- Job: tie the side wall of a wood crusher's cutting chamber to the apron of its stand. The fixed blades hang on that wall, 0.6 from the rotating knives, so it mustn't tilt when a dull knife hits a knot.
- Datum: wall's outer face y = 0, deck's underside z = 0.
- The apron's inner face is at y 88 and reaches down to z -58. The deck lies on top.
- Fillet seams run along both upper corners, under the deck. Allow 6 for each.
- Ribs stand 202 to either side of the shaft, on both sides of the chamber, in line with the legs.
- Load: the blow is 8 kN down at the wall, 165 from the shaft. The nearer rib takes 8 x 367/404 = 7.3 kN.
- Needed: 1,200 a year, four a machine.

A short, deep plate standing on edge is the stiffest way across an 88 gap, so the rib is 88 x 52 of 6 mm S235. It is cut by laser and needs no further work before welding.

With both ends held square, the blow bends it by 7.3 kN x 88 / 2 = 0.32 kN m. The weakest section is at the ends, where the cut corners leave 46 of height. There the stress is about 150 MPa, against a yield of 235. A 3 mm plate would reach 300 and yield, and the blade gap would go with it.

Both upper corners are cut off by 6 to clear the seams under the deck. The lower edge stops 6 above the apron's, which leaves a ledge for the weld. The rib is symmetrical, so one piece fits all four places either way round.

CAD program (build123d, mm):

```python
"""Deck rib. Keeps the cut from tilting the fixed blades into the knives. Its upper corners clear the deck's seams.

Drawn lying flat about its middle: x runs from the wall (-44) to the apron (44), and y is up, with the deck's underside at 26."""

from build123d import *

BEAD_ROOM = 6  # beside a fillet weld
WEB_Y = 234  # apron's outer face, from the middle of the chamber
PLATE_T = 6
APRON_H = 58
CASE_Y = 140  # wall's outer face, from the middle of the chamber
DECK_RIB_W, DECK_RIB_H = WEB_Y - PLATE_T - CASE_Y, APRON_H - BEAD_ROOM  # between casing and apron at each leg

with BuildPart() as rib:
    with BuildSketch() as outline:
        Rectangle(DECK_RIB_W, DECK_RIB_H)
        chamfer(outline.vertices().group_by(Axis.Y)[-1], BEAD_ROOM)
    extrude(amount=PLATE_T)

result = rib.part
```
